- Passes a small motor's torque to a parallel shaft that spins a ball roller.
- The roller's shaft lies 15.0 mm away and turns at the motor's speed, the other way.
- Motor shaft: 4 mm nominal, ground to 3.97 for a slip fit, with a flat 0.5 deep. Measured from the outer face of the plate that carries the motor, the flat runs from 0.3 to the shaft's end at 8.5.
- Torque: 20 mN m rated, 78 mN m at stall. Idle speed 12,000 rpm.
- Open to carpet fluff, without an oil bath.
- Sixteen a year, each with a partner of the same teeth.

Equal speed on 15 mm centres means two gears of 15 mm pitch diameter. Module 0.5 with 30 teeth gives exactly that. The tip circle is 16 mm.

Strength isn't the difficulty. At stall the teeth carry 0.078 / 0.0075 = 10.4 N, and a 3 mm face takes that at about 20 MPa. Wear at 12,000 rpm with fluff and little grease is the harder duty, so the gear is hobbed from 420 stainless steel and hardened.

Each tooth is 0.04 thinner than nominal, which gives the pair 0.08 of backlash.

The bore is a broached D that fits the shaft's flat and carries the torque. The gear butts against the inner end of that flat, which keeps it 0.3 off the plate, and retaining compound holds it there. It needs no hub or set screw, so all the teeth stay whole.

The model, in FreeCAD:

```python
"""Motor gear. Its origin is on the shaft's axis at the gear's inner end, 0.3 off the plate's outer face; +z points away from the plate."""

import math
import FreeCAD as App
import Part
from FreeCAD import Vector


def polar(r, angle):
    return Vector(r * math.cos(math.radians(angle)), r * math.sin(math.radians(angle)), 0)


BACKLASH = 0.08
SHAFT_D = 4
SHAFT_FLAT = 0.5
GEAR_MODULE, GEAR_TEETH, GEAR_W = 0.5, 30, 3


def gear(module, teeth, tip, root, thinner):
    """Involute teeth of 20 degrees between two radii, one of them on the x axis."""
    pitch = module * teeth / 2
    base = pitch * math.cos(math.radians(20))
    involute = lambda r: math.sqrt(max(r / base, 1) ** 2 - 1) - math.acos(min(base / r, 1))
    half = lambda r: math.degrees((math.pi * module / 2 - thinner) / (2 * pitch) + involute(pitch) - involute(r))
    foot = max(base, root)
    flank = [foot, (2 * foot + tip) / 3, tip]
    edges = []
    for k in range(teeth):
        turn = k * 360 / teeth
        rising = [polar(r, turn - half(r)) for r in flank]
        falling = [polar(r, turn + half(r)) for r in reversed(flank)]
        root_start = polar(root, turn + half(foot))
        root_end = polar(root, turn + 360 / teeth - half(foot))
        if foot > root:
            edges.append(Part.LineSegment(polar(root, turn - half(foot)), rising[0]).toShape())
        edges.append(Part.Arc(*rising).toShape())
        edges.append(Part.Arc(rising[-1], polar(tip, turn), falling[0]).toShape())
        edges.append(Part.Arc(*falling).toShape())
        if foot > root:
            edges.append(Part.LineSegment(falling[-1], root_start).toShape())
        edges.append(Part.Arc(root_start, polar(root, turn + 180 / teeth), root_end).toShape())
    return Part.Face(Part.Wire(edges))


def spur(module, teeth, backlash):
    return gear(module, teeth, module * (teeth / 2 + 1), module * (teeth / 2 - 1.25), backlash)


def d_bore(d, height):
    flat = Part.makeBox(d, d, height, Vector(d / 2 - SHAFT_FLAT, -d / 2, 0))
    return Part.makeCylinder(d / 2, height).cut(flat)


shaft = SHAFT_D

part = spur(GEAR_MODULE, GEAR_TEETH, BACKLASH / 2).extrude(Vector(0, 0, GEAR_W))
part = part.cut(d_bore(shaft, GEAR_W))

result = part
Part.show(result)
```
